Sludge leaves the cleaning head of an underwater crawler through a hole in its 5 mm stainless steel back wall, which is cut to suit this connection. From there a short wire-reinforced suction hose for 4 inch (101.6 mm) pipe leads to the pump. The hose must go 32 mm onto the connection, under a clamp 22 wide, and must slide straight off it for service. The pump's own pipe ends 72 from the wall, and at least 30 must stay free between the two. The flow is 80 m³/h of sandy slurry with stones up to 40 mm, under slight suction. 60 a year.

Nothing here needs more than a length of pipe. I saw it from 304 tube of 101.6 outside, which is the hose's own size, and weld it to the wall.

It is 38 long: 32 for the hose and 6 for the weld at its root, so the hose's end doesn't ride up on the bead. That leaves 34 to the pump's pipe, above the 30 asked.

The wall is 4 mm. Pressure would need far less, but sand scours the bore, and 4 mm welds to the 5 mm plate without burning through. The bore is then 93.6, and the slurry passes at 0.0222 / 0.00688 = 3.2 m/s, with ample room for a 40 mm stone.

The outside stays plain. A bead or rib would hold the hose better, but it would also stop it from sliding off, and under suction the clamp alone is enough.

The model, in CadQuery:

```python
"""Suction stub."""

import cadquery as cq

STUB_WALL = 4
SUCTION_D = 101.6
STUB_L = 38

bore = SUCTION_D - 2 * STUB_WALL
outside = SUCTION_D
length = STUB_L

result = cq.Workplane("XY").circle(outside / 2).circle(bore / 2).extrude(length)
```
